- Connects a robot joint's rotor to its brake disc and carries the rotor's magnetic encoder ring.
- Datum: a shoulder on the shaft; distances run back from it. The shaft's end beyond it is Ø32.06 and 6 long.
- A magnet and armature with 35.4 bore surround the hub up to 8.0.
- Friction disc from 8.0 to 9.4: hexagonal hole, 48.95 across flats, corners rounded to Ø52.7, front edge chamfered 0.3. It must float along the hub.
- Fixed plate from 9.4 to 10.8, bore 53.2.
- Encoder ring: bore 47, front face at 11.6. Brake flux mustn't reach it.
- Inside turns another carrier, Ø36 from 10.2, with a Ø44 ring from 11.6.
- Brake torque 3.3 N m, up to 100 °C.
- The hub must come off for a new disc. 1,500 a year.

Brake flux would disturb the encoder ring, so the hub can't be ordinary steel. I take stainless 303, which isn't magnetic and cuts freely. It is turned from tube, the flats are milled, and the bore is ground.

A slim stub of Ø34.6 passes through the magnet with 0.4 of clearance. Its 32 bore sits on the 32.06 shaft. That 0.06 of interference grips with about 18 N m cold and 14 at 100 °C, against 3.3.

At 8.3 the hub widens into a hexagon, 48.8 across flats with corners turned to Ø52.4. The disc slides on it with 0.15 of play, and the corners clear the fixed plate by 0.4. The ring sits on a 46.96 pilot, 1 mm long, against a face at 11.6.

The rear is hollowed to 45.2, where the other encoder turns. A 1.4 mm web remains in front of it. Three M2 threads in this web take jacking screws that lift the hub off.

The model, in build123d:

```python
"""Brake hub."""

from math import cos, radians, sin
from build123d import *

EDGE = 0.3
FINE = 0.2
PLAY = 0.04
PILOT_L = 1
MOUTH = 0.3  # a hole's chamfer is so much wider than the hole


def at_angle(radius, angle, aside=0):
    """A point so far out along an angle, and so far to the left of that line."""
    a = radians(angle)
    return (radius * cos(a) - aside * sin(a), radius * sin(a) + aside * cos(a))


def on_circle(diameter, angles):
    return [at_angle(diameter / 2, a) for a in angles]


def evenly(count, start=0):
    return [start + k * 360 / count for k in range(count)]


BRIM_T = 2.5
RING_AT, RING_W = 13.5, 17.5
BRIM_AT = RING_AT + RING_W
HOUSING_AT = BRIM_AT + BRIM_T
HOUSING_L = 22.5
RIM_T = 3.4
RIM_END = HOUSING_AT + HOUSING_L + RIM_T
DISC_T = 1.4
DISC_AT = RIM_END - DISC_T
SHAFT_AT = 16.5
SHAFT_L = 39.5
SPIGOT_D = 32
SPIGOT_L = 6
SPIGOT_FROM = SHAFT_L - SPIGOT_L
STANDOFF_L = 5
BOARD_AT = RIM_END + STANDOFF_L
MOTOR_RING = (47, 50.5, 64.5)
RING_T = 1.5
SENSOR_T = 0.9
SENSOR_GAP = 0.4
RINGS_AT = BOARD_AT - SENSOR_T - SENSOR_GAP - RING_T
HUB_AT, HUB_STUB_D, HUB_D, HUB_FLATS, HUB_RECESS, HUB_WEB_T = SHAFT_AT + SPIGOT_FROM, 34.6, 52.4, 48.8, 45.2, 1.4
HUB_WEB_AT, HUB_SEAT = DISC_AT + 0.3 - HUB_AT, RINGS_AT - HUB_AT
HUB_L, PULLING_THREADS = HUB_SEAT + PILOT_L, on_circle(40, evenly(3))
HUB_OUT = [(HUB_STUB_D, 0, FINE), (HUB_STUB_D, HUB_WEB_AT), (HUB_D, HUB_WEB_AT), (HUB_D, HUB_SEAT, EDGE), (MOTOR_RING[0] - PLAY, HUB_SEAT), (MOTOR_RING[0] - PLAY, HUB_L, EDGE)]
HUB_IN = [(SPIGOT_D, 0, EDGE), (SPIGOT_D, HUB_WEB_AT + HUB_WEB_T, FINE), (HUB_RECESS, HUB_WEB_AT + HUB_WEB_T), (HUB_RECESS, HUB_L, FINE)]


def section(outside, inside):
    """Half section of a turned piece."""
    corners = [*outside, *inside[::-1]]
    with BuildSketch(Plane.XZ) as sketch:
        with BuildLine():
            Polyline([(d / 2, z) for d, z, *_ in corners], close=True)
        make_face()
        for d, z, edge in [c for c in corners if len(c) == 3]:
            corner = sketch.vertices().sort_by_distance((d / 2, z, 0))[0]
            chamfer(corner, edge) if edge > 0 else fillet(corner, -edge)
    return sketch.sketch


def from_rear(points, z):
    return Locations(*[(x, y, z) for x, y in points])


def drilled(d, depth, mouth=None):
    """A hole with a chamfered mouth at each current location."""
    CounterSinkHole(d / 2, (mouth or d + MOUTH) / 2, depth, 90)


with BuildPart() as hub:
    revolve(section(HUB_OUT, HUB_IN), Axis.Z)
    with BuildSketch():
        RegularPolygon(HUB_FLATS / 2, 6, major_radius=False)
    extrude(amount=HUB_L, mode=Mode.INTERSECT)
    with from_rear(PULLING_THREADS, HUB_WEB_AT + HUB_WEB_T):  # jacking screws take it off for a new disc
        drilled(2, HUB_WEB_T)

result = hub.part
```
